Two 4 mm steel plates in a robot's base must be held parallel, with 77 mm between their facing surfaces, and this part is one of six that tie them together. Two forks of the wheel suspension, also 77 mm high, stand between the same plates and are screwed to both. An M6 screw, 16 mm long, comes through a 6.6 mm hole in each plate on the part's axis and clamps with about 5 kN. The decks and payload above weigh up to 500 N, which one part should be able to bear alone. Yearly need: 2,400, for dry indoor use.

Clamping, not weight, sizes this part. With a 0.5 mm chamfer, a 14 mm bar keeps a 13 mm face. Round the 6.6 mm hole that leaves 98 mm² of seat, and 5 kN press on it with 51 MPa, which 6061-T6 bears easily. The 500 N of weight adds 5 MPa.

Round bar needs no work on its outside: it is sawn, faced to 77 mm and tapped at both ends. The faced length is the one size that matters, since all six must agree with each other and with the two forks to keep the plates parallel.

Each screw reaches 12 mm into the part. The M6 threads are 15 mm deep, so the screw clamps before it bottoms, and the core holes go 3 mm further for the tap. The middle stays solid.

The part in CadQuery (millimetres):

```python
"""Deck spacer."""

import math
import cadquery as cq

PLATE_T = 4
TAP_DRILL = {3: 2.5, 4: 3.3, 5: 4.2, 6: 5, 8: 6.8, 10: 8.5}
PITCH = {3: 0.5, 4: 0.7, 5: 0.8, 6: 1, 8: 1.25, 10: 1.5}
PLATE_Z = 70
DECK_Z = 151
PLATE_TOP = PLATE_Z + PLATE_T
SPACER_D = 14
SPACER_TAP = 15
SPACER_EDGE = 0.5


def tapped_hole(d, depth):
    """A blind thread from z = 0 down, with its core hole three pitches deeper."""
    core_r = TAP_DRILL[d] / 2
    core_depth = depth + 3 * PITCH[d]
    point = core_r / math.tan(math.radians(59))
    return (
        cq.Workplane("XZ")
        .polyline([
            (0, 0),
            (d / 2, 0),
            (d / 2, -depth),
            (core_r, -depth),
            (core_r, -core_depth),
            (0, -core_depth - point),
        ])
        .close()
        .revolve(360, (0, 0), (0, 1))
    )


hole = tapped_hole(6, SPACER_TAP)

spacer = (
    cq.Workplane("XY")
    .circle(SPACER_D / 2)
    .extrude(DECK_Z - PLATE_TOP)
    .edges("%CIRCLE")
    .chamfer(SPACER_EDGE)
    .cut(hole.rotate((0, 0, 0), (1, 0, 0), 180))
    .cut(hole.translate((0, 0, DECK_Z - PLATE_TOP)))
)

result = spacer
```
